A drive carrier's lever is held shut by a catch, which a fingertip must release. Design button and catch. y runs back from the rack's face, z up from the server's underside.
- Lever tip: a tooth at y = -2.4 to -1.6, its lower edge at z = 24.6. It swings out forward, and must snap shut again without touching the button.
- The lever's front covers everything above z = 26.4; the body's lower rim ends at z = 8.6. The front face is at y = -4.
- Pocket for fixing: y = 15 to 17, z = 13.8 to 24.2, open to one side, 13.6 deep. Its front wall ends at z = 21; above that it is open to the front too.
- A post fills y = 6 to 10 up to z = 20. A stop stands at y = 0.8, up to z = 13.
- Release force: 3 to 30 N.
- 72,000 a year, of which 12,000 in a second colour that marks the NVMe bays.

Button, spring and catch can be one moulding, since the stroke is small. PC-ABS bends far enough, and the second colour is only a change of resin.

The catch stands up to z = 25.8, 1.2 mm above the tooth's lower edge and 0.3 mm in front of it. A foot in the pocket holds a springy arm, 17.2 mm long, 13.2 mm wide and 1.4 mm thick, less draft. The pad hangs from its front end, so pushing the pad in bends the arm down and draws the catch off the tooth.

With the arm 1.28 mm thick on average and E = 2.3 GPa, a 1.2 mm drop takes a moment of 44 Nmm. A finger 5.9 mm below the arm gives that at about 7 N, with some 13 MPa in the plastic. The stop ends the pad's travel after 3 mm.

A slope on the catch's front lets the lever snap shut.

CAD program (FreeCAD, mm):

```python
"""Release button. Pad and catch on a springy arm.

Drawn on its side: x runs back from the rack's face, y up from the server's underside, z across the carrier.
"""

import math

import FreeCAD as App
import Part
from FreeCAD import Vector

CARRIER_W = 15.9
FACE_Y = -4
TRAY_T = 0.8
BEZEL_WALL = 1.5
BEZEL_H = CARRIER_W - TRAY_T - BEZEL_WALL
LEVER_W = BEZEL_H - 0.4
FLEXURE_ROOT = (15, 23.6)
DRAFT = 0.5

y, z = FLEXURE_ROOT
outline = [Vector(a, b, 0) for a, b in [
    (FACE_Y, 10.6), (FACE_Y + 1.8, 10.6), (FACE_Y + 1.8, z - 0.8), (y, z - 0.8), (y, 13.8), (y + 2, 13.8), (y + 2, z + 0.6),
    (-2.7, z + 0.6), (-2.7, 25.8), (-3.2, 25.8), (FACE_Y, 24.6),
]]
count = len(outline)
axis = Vector(0, 0, 1)
up = Vector(0, 0, LEVER_W)
inset = LEVER_W * math.tan(math.radians(DRAFT))

# Inward normal of each side; the outline runs anticlockwise
normals = [axis.cross(outline[(i + 1) % count] - outline[i]).normalize() for i in range(count)]

faces = [Part.Face(Part.makePolygon(outline + [outline[0]]))]
arcs = {}
corners = []  # where the side before each corner ends at the top, and where the next one starts
for i, p in enumerate(outline):
    n1, n2 = normals[i - 1], normals[i]
    if n1.cross(n2).z > 0:
        tip = p + up + (n1 + n2) * (inset / (1 + n1.dot(n2)))
        corners.append((tip, tip))
    else:
        # Inside corners open upwards into a quarter cone
        end = p + up + n1 * inset
        start = p + up + n2 * inset
        middle = p + up + (n1 + n2).normalize() * inset
        arcs[i] = Part.Arc(end, middle, start).toShape()
        faces.append(Part.LineSegment(p, start).toShape().revolve(p, axis, 90))
        corners.append((end, start))

top_edges = []
for i, p in enumerate(outline):
    j = (i + 1) % count
    start, end = corners[i][1], corners[j][0]
    faces.append(Part.Face(Part.makePolygon([p, outline[j], end, start, p])))
    top_edges.append(Part.LineSegment(start, end).toShape())
    if j in arcs:
        top_edges.append(arcs[j])

faces.append(Part.Face(Part.Wire(top_edges)))
button = Part.makeSolid(Part.makeShell(faces))

result = button
Part.show(result)
```
